A drone's arm folds, and the power lead inside it slides and bends at the mouth of the outer tube each time. This part protects the lead there. Distances are from the tube's end face, inward.

- Carbon tube, 30 mm outside and 28 mm inside, with a sharp cut edge.
- Four rivet tails stand inside it, at 13.2 and 31.2 mm, each about 4.6 mm wide. They reach in to 10.6 mm from the tube's axis.
- The lead is braided, about 7.5 mm thick.
- The arm swings 112° about an upright pivot 20 mm beside the tube's axis.
- Up to 1.5 mm is free in front of the end face, but not in the middle: with the arm straight, the round head of the lead's rubber bung stands there, on the tube's axis. It is 24.9 mm across at its foot and 23.7 mm at its front, which comes to 0.5 mm from the end face.
- It is fitted after the rivets and must not work loose.
- 30,000 a year.

Two things can cut the lead: the carbon edge and the rivet tails. One round shape covers both, moulded in plain nylon, which is slippery and needs no glass at this load.

A flange, 1.5 mm thick, covers the tube's edge. Behind it a 5 mm spigot, 27.9 mm across, centres the part in the 28 mm bore and is bonded there.

The rest is a liner with an 18 mm bore and a 1.1 mm wall. With draft it is 20.7 mm across at the first tails, which leaves about 0.25 mm under them. It runs 36.5 mm into the tube, 3 mm past the last tail.

At the mouth the bore flares in one smooth curve to 26.5 mm, so the lead bends over a round surface when the arm folds. With the arm straight, the flare clears the bung's head by about 0.45 mm. The mould parts at the flange's face, with the bore on the core.

The model, in build123d:

```python
"""Lead guide. Lines the outer tube's mouth: the arm lead slides on it, clear of the carbon's edge and the rivets' tails.
Z runs into the tube from the flange's outer face, so the tube's end face lies at Z = 1.5."""

import math
from build123d import *

CORE_DRAFT = 0.6
CAST_DRAFT = 3
OUTER_D = 30
OUTER_WALL = 1
OUTER_FROM = 1.5
GUIDE_BORE, GUIDE_WALL, GUIDE_L, GUIDE_SPIGOT, GUIDE_MOUTH = 18, 1.1, 38, 6.5, 26.5
LEAD_IN = 0.4


def sin(angle):
    return math.sin(math.radians(angle))


def cos(angle):
    return math.cos(math.radians(angle))


def tan(angle):
    return math.tan(math.radians(angle))


bore, spigot, throat = GUIDE_BORE / 2, OUTER_D / 2 - OUTER_WALL - 0.05, GUIDE_SPIGOT + 3
spread = (GUIDE_L - throat) * tan(CORE_DRAFT)
with BuildPart() as guide:
    with BuildSketch(Plane.XZ):
        with BuildLine():
            Polyline((GUIDE_MOUTH / 2, 0), (OUTER_D / 2 - 0.1, 0), (OUTER_D / 2 - 0.15, OUTER_FROM), (spigot, OUTER_FROM), (spigot - 0.05, GUIDE_SPIGOT - LEAD_IN),
                     (spigot - LEAD_IN, GUIDE_SPIGOT), (spigot - 2, GUIDE_SPIGOT), (bore + GUIDE_WALL + spread, throat), (bore + GUIDE_WALL, GUIDE_L),
                     (bore + LEAD_IN, GUIDE_L), (bore, GUIDE_L - 1), (bore + spread, throat))
            TangentArc((bore + spread, throat), (GUIDE_MOUTH / 2, 0), tangent=(sin(CAST_DRAFT), -cos(CAST_DRAFT)))
        make_face()
    revolve(axis=Axis.Z)

result = guide.part
```
